Design the end cap that joins the shaft of a small outrunner to its magnet ring. The motor carries an overhung camera.

- Datum: the motor's mounting face at the other end; heights along its axis.
- Shaft: hollow, 6.015 mm across where it meets the cap, with a 7 mm flange 0.5 mm thick on its outer end. The rear bearing and its tube end at 12.4 mm. Leads come out of the shaft, so the flange must not stand proud.
- Magnet ring: steel, 26 mm bore, 29.2 mm outside, ending at 12 mm. The magnets inside it end at 10.8 mm.
- Windings: up to 11.9 mm high, out to 9.75 mm from the axis.
- Room: 15 mm high over the full width, 18 mm near the axis.
- Load: 730 N mm of bending from the shaft in a 10 g landing.
- Quantity: 6,000 a year.

The shaft's bending has to pass through a short, light disc into the ring. I turn it from 6061-T6, with shaft seat and ring spigot in one chucking, so that the magnets run true.

The web is 1.3 mm thick and starts at 12.7 mm, 0.8 mm clear of the windings. In a flat cap, with the flange sunk 0.6 mm, only 0.5 mm of seat would be left below its edge break. So a boss 12 mm across rises 3 mm behind the cap and makes the seat 3.5 mm deep. The bending then becomes a couple of about 730 / 2.3 = 320 N, some 30 MPa on the bore. The seat is 6.0 mm, 0.015 mm tight, and retaining compound helps it.

A 7.2 mm recess takes the flange, which ends 0.1 mm below the boss's face.

The spigot is 26.03 mm across and runs from 12 down to 10.8 mm, so its end also sets the magnets' height. The rim matches the ring at 29.2 mm.

The model, in CadQuery:

```python
"""Rotor cap."""

import cadquery as cq

LEAD_IN = 0.3
EDGE_BREAK = 0.2
RING_BORE = 28.5
MOTOR_L = 14
CAP_T = 2
CAP_WEB = 1.3
RIM_W = 1.2
BELL_STEP = 0.35  # on the radius: how far cap and magnet ring stand out beyond the 28.5 mm hole in which the motor is clamped
STACK_Z = 4.8
AIR_GAP = 0.3
MAGNET_T = 1.7
MAGNET_L = 6
RING_TIGHT = 0.03
RECESS = 0.6
FLANGE_PLAY = 0.2
SHAFT_STEP = 1

d = RING_BORE + 2 * BELL_STEP
stator, stack = 22, 6
shaft = 5
hub, boss = 12, 3

ring_bore = stator + 2 * (AIR_GAP + MAGNET_T)
magnet_z = STACK_Z + (stack - MAGNET_L) / 2
spigot_z = magnet_z + MAGNET_L
top = MOTOR_L + boss
ledge = top - RECESS
seat, flange = shaft + SHAFT_STEP, shaft + 2 * SHAFT_STEP


def turned(profile):
    """Revolves a closed profile of (diameter, z) about z."""
    return (
        cq.Workplane("XZ")
        .polyline([(d / 2, z) for d, z in profile])
        .close()
        .revolve(360, (0, 0, 0), (0, 1, 0))
    )


# From the cap's face out to its rim, as (diameter, z).
cap_outside = [
    (hub - 2 * LEAD_IN, top), (hub, top - LEAD_IN), (hub, MOTOR_L),
    (d - 2 * LEAD_IN, MOTOR_L), (d, MOTOR_L - LEAD_IN),
]

spigot, seam, pocket, web, wall = ring_bore + RING_TIGHT, MOTOR_L - CAP_T, flange + FLANGE_PLAY, MOTOR_L - CAP_WEB, ring_bore - 2 * RIM_W
cap = turned([
    (seat, web), (wall, web), (wall, spigot_z),
    (spigot - 2 * EDGE_BREAK, spigot_z), (spigot, spigot_z + EDGE_BREAK), (spigot, seam),
    (d - 2 * EDGE_BREAK, seam), (d, seam + EDGE_BREAK), *cap_outside[::-1],
    (pocket, top), (pocket, ledge), (seat + 2 * EDGE_BREAK, ledge), (seat, ledge - EDGE_BREAK),
])

result = cap
```
